In the joints of a manipulator arm, a steel hub swings slowly through 45 degrees between two steel cheeks, and this part takes the sideways load between hub and cheek. Taking the hub's end face as the datum, the cheek is 5.5 mm away and 0.25 mm of that must remain as play; the hub is 53 mm across with a 31.98 mm bore, in which a needle bearing starts 4 mm deep, and a 24.98 mm pin runs through the middle. The side load can reach 7.5 kN, nobody will oil the joint regularly, the part must stay on the hub while that is slid between the cheeks, and 480 are used each year.

Slow swinging against bare steel with little oil calls for a bearing bronze. I use phosphor bronze, turned from tube and parted off.

The flange is 5.25 mm thick, which leaves the 0.25 mm of play. At 44 mm across it has about 900 mm² of face inside its chamfers, so 7.5 kN presses with 8.3 MPa, modest for this slow movement.

A spigot keeps the washer in place during assembly. It measures 32.02 mm, a 0.04 mm press in the hub's bore, and is 3 mm long, so it stops 1 mm short of the needle bearing. The 25.5 mm hole stays clear of the pin, which leaves the radial load to the needles.

CAD program (build123d, mm):

```python
"""Thrust washer. The face that runs on the cheek lies on z = 0; the hub's end face is at z = 5.25, and the spigot points up into the hub."""

from build123d import *

NEEDLE_PRESS = 0.02
CHEEK_GAP = 131
PIN_D = 25
NEEDLE = (25, 32, 20)  # HK2520-2RS
BOSS_L = 120
THRUST_D = 44
END_PLAY = 0.25
THRUST_T, THRUST_SPIGOT, THRUST_PRESS = (CHEEK_GAP - BOSS_L) / 2 - END_PLAY, 3, 0.04


def outline(points, plane=Plane.XY):
    """A polygon; a third number rounds that corner."""
    with BuildSketch(plane) as shape:
        turn = sum(a[0] * b[1] - b[0] * a[1] for a, b in zip(points, points[1:] + points[:1]))
        Polygon(*[p[:2] for p in (points if turn > 0 else points[::-1])], align=None)
        for x, y, radius in (p for p in points if len(p) == 3):
            fillet(shape.vertices().sort_by_distance((x, y, 0))[0], radius)
    return shape.sketch


def half_section(*points):
    """The section of a turned piece by diameter and height; a third number chamfers that corner."""
    spots, edge = [Vector(p[0] / 2, p[1]) for p in points], []
    for k, (spot, point) in enumerate(zip(spots, points)):
        ends = [spot + (other - spot).normalized() * point[2] for other in (spots[k - 1], spots[(k + 1) % len(spots)])] if len(point) == 3 else [spot]
        edge += [(end.X, end.Y) for end in ends]
    return outline(edge, Plane.XZ)


bore, spigot, top = PIN_D + 0.5, NEEDLE[1] - NEEDLE_PRESS + THRUST_PRESS, THRUST_T + THRUST_SPIGOT
with BuildPart() as washer:
    revolve(half_section((bore, 0, 0.5), (THRUST_D, 0, 0.5), (THRUST_D, THRUST_T, 0.5), (spigot, THRUST_T), (spigot, top, 0.5), (bore, top, 0.5)), Axis.Z)

result = washer.part
```
